- Each road wheel axle of a tracked robot is clamped between two rails by a screw at each end. This piece sits on a rail's inner face, stops the axle in line with its screw hole and takes its load, so that the screw only clamps.
- Datum: the axle's centre.
- Axle end: 21 mm diameter, with a 2 mm shim of the same diameter between it and the rail. With its wheels and track it slides in from behind, moving forward; the shim is slipped in last, from below.
- Rail: steel, 18 mm high, centred on the axle.
- Load: up to 700 N upward, shock included, when the robot rocks on two axles and the track bears on one edge.
- Stones, mud and water.
- 360 a year, all alike.

The axle arrives from behind and is pushed upward, so the seat has to close the front and the top and stay open to the rear and below. That makes a hook, which is a flat shape: laser-cut from 5 mm S235 and welded to the rail's face.

The inside is an arc of 10.6 mm radius, 0.1 mm more than the axle's. It stops the axle where its thread meets the screw hole. A 3 mm chamfer at the rear tip of the top arm guides it in.

The top arm is 8.4 mm deep over the axle and thickens toward its root. With 700 N at the axle's centre line, the worst section, about 60° above level, sees about 75 MPa at the arc by the curved-beam formula, a third of the steel's yield.

Ahead of the axle the plate runs on to 26 mm and covers the rail's full 18 mm, which leaves a patch 15 mm long to weld on. The beads run down the plate's front edge and along the rail's lower edge, and stop 2 mm short of the hook's inner edge; with a 2 mm throat they see about 70 MPa. The inner edge itself stays free of weld, since the shim and the axle clear it by only 0.1 mm. The upper front corner is rounded by 10 mm.

The model, in OpenSCAD:

```openscad
// Axle seat. Hooks over the end of a road axle, which slides in from behind; x is forward from the axle.

$fn = 96;

RAIL_H = 18;
PLATE_T = 5;
SLEEVE_D = 21;
// the seats that stop each axle at its holes and bear its load
SEAT_R = SLEEVE_D / 2 + 0.1;
SEAT_BACK = 6;
SEAT_FRONT = 26;
SEAT_TOP = 19;
LEAD_IN = 3;
CORNER_R = SEAT_TOP - RAIL_H / 2;
eps = 0.01;

// The plate, with its top front corner rounded.
module plate() {
    hull() {
        translate([-SEAT_BACK, -RAIL_H / 2]) {
            square([SEAT_BACK + SEAT_FRONT, RAIL_H / 2 + SEAT_TOP - CORNER_R]);
            square([SEAT_BACK + SEAT_FRONT - CORNER_R, RAIL_H / 2 + SEAT_TOP]);
        }
        translate([SEAT_FRONT - CORNER_R, SEAT_TOP - CORNER_R])
            circle(CORNER_R);
    }
}

// The room for the axle, open to the back and below.
module axle_slot() {
    hull() {
        circle(SEAT_R);
        translate([-2 * SEAT_R, -2 * SEAT_R]) {
            square([2 * SEAT_R, 3 * SEAT_R]);
            square([3 * SEAT_R, 2 * SEAT_R]);
        }
    }
}

// The chamfer at the mouth of the slot.
module lead_in() {
    translate([-SEAT_BACK, SEAT_R])
        polygon([
            [-eps, -eps],
            [LEAD_IN + eps, -eps],
            [-eps, LEAD_IN + eps]
        ]);
}

translate([0, 0, -PLATE_T / 2])
    linear_extrude(PLATE_T)
        difference() {
            plate();
            axle_slot();
            lead_in();
        }
```
